This bracket carries the lower hinge pin and the opening stop of a 15 kg refrigerator door, and it must fit either side of the cabinet; 3,000 are made a year. Taking the middle one of three M5 nuts, 20 mm apart in the cabinet's upright front face, as datum, the pin's axis is 45 mm outboard and 32 mm forward, its foot stands 23 mm up and is fixed by an M8 bolt from below, an M6 stop screw stands 28 mm outboard and 45.9 mm forward, and a cover leaves room for 53 mm forward, 56 mm outboard and 26 mm up. The door weighs 147 N and its height must be adjustable by 1 mm either way, while 60 N at the handle of the fully open door pushes the pin with 1,600 N, up to 34 mm above its foot, and the stop screw with 1,590 N the opposite way, 4.5 mm above the same level.

One angle of 5 mm S355, laser-cut and folded once, carries pin and stop together, so their large opposite forces close within the same leaf. The inside radius is 5 mm, one thickness.

Two moments remain. The forces pass 21.4 mm apart, which turns the leaf in its own plane with 1,590 × 21.4 = 34,000 N mm; on edge its section modulus is 5 × 111² / 6 = 10,300 mm³, so that adds only 3 MPa. The other is a tilting moment of 1,600 × 34 - 1,590 × 4.5 = 47,200 N mm. The leaf is 111 mm wide, less two 8.4 mm pin holes, so its section modulus there is 94 × 25 / 6 = 392 mm³ and the stress 120 MPa if the full width shares the load. The pin stands near one edge, so the local stress is higher and needs a test.

The stop screw's M6 thread is cut straight into the plate. Pin and stop holes are repeated in mirror image about the middle bolt, so the same piece serves a door hung on the left.

The upright leg has three slots, 5.5 mm wide and 7.5 mm high. They let M5 bolts move 1.25 mm up or down to set the door's height.

CAD program (build123d, mm):

```python
"""Bottom hinge, in its place on the right of the cabinet.

The origin is on the floor, under the middle of the cabinet's front face; x points outboard, y to the rear and z up.
The middle nut, the brief's datum, is at (240, 0, 46).
"""

from itertools import pairwise
from math import asin, degrees
from build123d import *

ROOF = 1524
T = 0.8
DECK_T = 1
PLATE_T = 5
FRONT = -54
DOOR_FOOT = 83
PIVOT_X, PIVOT_Y = 285, -32  # to hang on the left, the door is turned end for end
HINGE_X = 240
HINGE_Z = 69
HINGE_HALF = 55.5
SWING = 115
STOP_R = 22
STOP_ANGLE = 78
STOP_HEAD = 10
DECK = ROOF + DECK_T
RIGHT = (1, 0, 0)
FORE = (0, -1, 0)
UP = (0, 0, 1)


def at(x, y, z, out=UP):
    """A place whose z points out; on upright faces its y points up."""
    return Plane((x, y, z), x_dir=RIGHT if out[2] else Vector(UP).cross(Vector(out)), z_dir=out).location


LOW_BOLTS = [at(s * HINGE_X + x, -t, 46, FORE) for s, t in ((1, PLATE_T), (-1, T)) for x in (-20, 0, 20)]
LOW_PIN, TOP_PIN, LUG = (Pos(PIVOT_X, PIVOT_Y, z) for z in (HINGE_Z, DECK, DOOR_FOOT - PLATE_T))
LUG_STOP, HINGE_STOP = (Vector(STOP_R, 0).rotate(Axis.Z, STOP_ANGLE + a) for a in (0, SWING + 2 * degrees(asin(STOP_HEAD / 2 / STOP_R))))
STOPS = [LUG * Pos(LUG_STOP) * Rot(X=180), LOW_PIN * Pos(HINGE_STOP)]


def run(plane, sketch, span, mode=Mode.ADD):
    """Extrudes a section between two coordinates of the axis that is square to its plane."""
    axis = Vector([abs(c) for c in plane.z_dir])
    extrude(Pos(axis * min(span)) * plane.location * sketch, abs(span[1] - span[0]), dir=axis, mode=mode)


def fold(plane, points, span, t=T):
    """Sheet bent with an inside radius of one thickness; the metal lies left of the line through the points."""
    line = [Vector(p) for p in points]
    lefts = [Vector(UP).cross(b - a).normalized() for a, b in pairwise(line)]
    other = [p + (m + n) * (t / (1 + m.dot(n))) for p, m, n in zip(line, lefts[:1] + lefts, lefts + lefts[-1:])]
    with BuildSketch() as section:
        Polygon(*line, *other[::-1], align=None)
        for p, q, (m, n) in zip(line[1:], other[1:], pairwise(lefts)):
            for corner, radius in zip((p, q), (2 * t, t) if m.cross(n).Z > 0 else (t, 2 * t)):
                fillet(section.vertices().sort_by_distance(corner)[0], radius)
    run(plane, section.sketch, span)


def holes(places, d, depth=8):
    with Locations(*places):
        Hole(d / 2, depth)


def windows(places, w, h, slot=False):
    """Rectangles, or slots with round ends, through a sheet."""
    with BuildSketch() as shape:
        SlotOverall(max(w, h), min(w, h), rotation=90 * (h > w)) if slot else Rectangle(w, h)
    with Locations(*places):
        add(Pos(Z=-5) * Solid.extrude(shape.face(), (0, 0, 10)), mode=Mode.SUBTRACT)


def either_hand(place):
    """A hole of the bottom hinge, and its twin for a door that hangs on the left."""
    x, y, z = place.position
    return [(x, y, z), (2 * HINGE_X - x, y, z)]


with BuildPart() as part:
    fold(Plane.YZ, [(0, 28), (0, HINGE_Z), (FRONT + 1.5, HINGE_Z)], (HINGE_X - HINGE_HALF, HINGE_X + HINGE_HALF), PLATE_T)
    windows(LOW_BOLTS[:3], 5.5, 7.5, slot=True)  # set the door's height
    holes(either_hand(LOW_PIN), 8.4)
    holes(either_hand(STOPS[1]), 6)  # M6

result = part.part
```
